This part closes the top of a square sensor column and carries the camera. The column is 190 outside, made of two folded 2 mm steel sheets: two opposite corners are bends with an outer radius of 4 mm, the other two are welded seams. The part is welded onto its upper edge.

From the column's middle: the pan-tilt camera weighs 2.4 kg, stands on a rubber foot and is held from below by four M6 screws on an 80 circle, on the column's centre lines. Its lead, 8 mm thick, drops through the middle. The camera's round body is 115 across. A satellite aerial also goes on top. It has an M22 barrel with a nut 27 across flats below, and its round head, 80 across, sits at the height of the camera's body. Place it where the two don't touch. Rain, hose water, vibration from tracks. 120 a year.

Since it is welded to a steel shell, it is S235 as well: one laser-cut plate, tumbled so that its edges take paint. I make it 6 mm thick, flat and without ribs, which gives the camera a stiff base on a 2 mm column.

The outline is 190 square, so the joint is flush along all four sides, and its 4 mm corners match the column's two bends. Four 6.6 holes on the 80 circle pass the camera's screws, and a 30 mm hole in the middle lets the lead through under the rubber foot.

The aerial has only the corners left. At 70 from both centre lines its 22.5 hole lies 99 mm from the middle. The head's rim then comes to 59 mm, and the camera's body ends at 57.5, so 1.5 mm remain. Further out, the nut would run toward the column's walls; here its corners still have 7 mm to them.

The model, in build123d:

```python
"""Column cap."""

from build123d import *

SKIN = 2
PANEL_HOLE = 22.5  # IEC 60947-5-1 fitting
COLUMN = 190
COLUMN_PLATE = 6
DISC_AERIAL = (70, -70)  # from the column's middle
CAMERA_PCD = 80

with BuildPart() as cap:
    with BuildSketch():
        RectangleRounded(COLUMN, COLUMN, 2 * SKIN)
        Circle(15, mode=Mode.SUBTRACT)
        with PolarLocations(CAMERA_PCD / 2, 4):
            Circle(3.3, mode=Mode.SUBTRACT)
        with Locations(DISC_AERIAL):
            Circle(PANEL_HOLE / 2, mode=Mode.SUBTRACT)
    extrude(amount=COLUMN_PLATE)

result = cap.part
```
